The vertical unit of a robot has a motor that reaches back over the bridge, and this lid covers unit and motor. Depths run rearwards from the motor's mounting face, heights from the bench. The motor is 56.4 mm square, centred at 594 mm high, can shift 1.5 mm upwards, and is 111 mm long with its brake. The bridge top passes below at 555 mm. The front cover is 86.4 mm wide, from depth -50 to 41 mm. The mounting plate's top is at 625.8 mm, with M3 threads at depth -4 mm, 30.5 mm either side of centre. Side straps have M3 threads at depth 50 mm, height 569 mm. A chain arm screws to the rear at height 565 mm, 3 and 19 mm left of centre. Leads enter from the rear and leave upwards. It moves at 600 mm/s; 200 a year.

The lid has to enclose the motor closely and still clear the bridge. I use 1.2 mm steel: a flat top that runs forward over the front cover, with a rear wall and two sides folded down round the motor.

The top's underside rests on the mounting plate, about 2 mm above the motor at its highest setting. The rear wall's inner face is 112.8 mm back, which leaves 1.8 mm behind the brake. The walls end at 559 mm, 4 mm over the bridge.

Leads enter through a 15 x 44 mm port in the rear and leave through a 46 x 28 mm mouth in the top. Both have rounded corners for edge trim. Two clinch nuts in the rear wall take the chain arm.

At this size the piece can be tumbled after bending, which takes off sharp edges before powder coating.

The part in CadQuery (millimetres):

```python
"""Z hood. The lid of the Z cover, which reaches back over the beam to house the motor.

X = 0 is its centre, Y = 595 is the motor's mounting face (Y grows rearwards), and Z is the height from the bench."""

import cadquery as cq

BOTH = (-1, 1)
CLEAR = {3: 3.4, 4: 4.5, 5: 5.5, 6: 6.6, 8: 9.0}
CLINCH = {3: (4.2, 6.3, 1.5), 4: (5.4, 7.9, 2.0)}  # hole, body, height
THIN = 1.2
SEAM, CORNER_GAP = 0.3, 0.5
Z_FRONT, Z_BACK, Z_SPLIT, Z_REAR = 545, 595, 636, 709
Z_HALF = 42
Z_TOP = 627
HOOD_BOTTOM = 559
HOOD_SCREW_X = 30.5
HOOD_MOUTH, HOOD_MOUTH_AT = (46, 28), (14, 680)
HOOD_PORT, HOOD_PORT_AT = (15, 44), (31, 594)  # leads from the drag chain
STRAP_Z = 569
STRAP_SCREW = 9
ARM_SCREW_XS = (-19, -3)
ARM_SCREW_Z = 565
WEB = 8


def block(xs, ys, zs):
    size = (abs(xs[1] - xs[0]), abs(ys[1] - ys[0]), abs(zs[1] - zs[0]))
    return cq.Workplane("XY", origin=(sum(xs) / 2, sum(ys) / 2, sum(zs) / 2)).box(*size)


def about(half, middle=0):
    return middle - half, middle + half


Z_PLATE_TOP = Z_TOP - THIN

half, eaves = Z_HALF + THIN, Z_TOP - 3 * THIN

plate = block(about(half), (Z_FRONT, Z_SPLIT - THIN), (Z_PLATE_TOP, Z_TOP)).edges("|Z and <Y").fillet(2 * THIN)

# Top and rear wall, bent from one sheet
rear_bend = (
    cq.Workplane("YZ")
    .moveTo(Z_REAR, HOOD_BOTTOM)
    .vLineTo(Z_TOP - 2 * THIN)
    .tangentArcPoint((-2 * THIN, 2 * THIN))
    .hLineTo(Z_BACK)
    .vLineTo(Z_PLATE_TOP)
    .hLineTo(Z_REAR - 2 * THIN)
    .tangentArcPoint((THIN, -THIN))
    .vLineTo(HOOD_BOTTOM)
    .close()
    .extrude(half - 3 * THIN, both=True)
)

# Top and side walls
side_bends = (
    cq.Workplane("XZ", origin=(0, Z_REAR - 3 * THIN, 0))
    .moveTo(half, HOOD_BOTTOM)
    .vLineTo(Z_TOP - 2 * THIN)
    .tangentArcPoint((-2 * THIN, 2 * THIN))
    .hLineTo(-half + 2 * THIN)
    .tangentArcPoint((-2 * THIN, -2 * THIN))
    .vLineTo(HOOD_BOTTOM)
    .hLineTo(-Z_HALF)
    .vLineTo(Z_TOP - 2 * THIN)
    .tangentArcPoint((THIN, THIN))
    .hLineTo(half - 2 * THIN)
    .tangentArcPoint((THIN, -THIN))
    .vLineTo(HOOD_BOTTOM)
    .close()
    .extrude(Z_REAR - 3 * THIN - Z_SPLIT - SEAM)
)

hood = (
    plate.union(rear_bend)
    .union(side_bends)
    .union(block(about(Z_HALF - CORNER_GAP), (Z_REAR - THIN, Z_REAR), (HOOD_BOTTOM, eaves)))
)
for s in BOTH:
    hood = hood.union(block((s * Z_HALF, s * half), (Z_SPLIT + SEAM, Z_REAR), (HOOD_BOTTOM, eaves)))

mouth = cq.Workplane("XY", origin=(*HOOD_MOUTH_AT, Z_TOP)).box(*HOOD_MOUTH, 4 * THIN).edges("|Z").fillet(8)
port = (
    cq.Workplane("XZ", origin=(HOOD_PORT_AT[0], Z_REAR, HOOD_PORT_AT[1]))
    .box(*HOOD_PORT, 4 * THIN)
    .edges("|Y")
    .fillet(5)
)
strap_holes = (
    cq.Workplane("YZ", origin=(-half, Z_SPLIT + STRAP_SCREW, STRAP_Z))
    .circle(CLEAR[3] / 2)
    .extrude(2 * half)
)
hood_holes = (
    cq.Workplane("XY", origin=(0, Z_BACK - WEB / 2, Z_TOP))
    .pushPoints([(s * HOOD_SCREW_X, 0) for s in BOTH])
    .circle(CLEAR[3] / 2)
    .extrude(-THIN)
)
arm_holes = (
    cq.Workplane("XZ", origin=(0, Z_REAR, ARM_SCREW_Z))
    .pushPoints([(x, 0) for x in ARM_SCREW_XS])
    .circle(CLINCH[3][0] / 2)
    .extrude(THIN)
)

result = hood.cut(mouth).cut(port).cut(strap_holes).cut(hood_holes).cut(arm_holes)
```
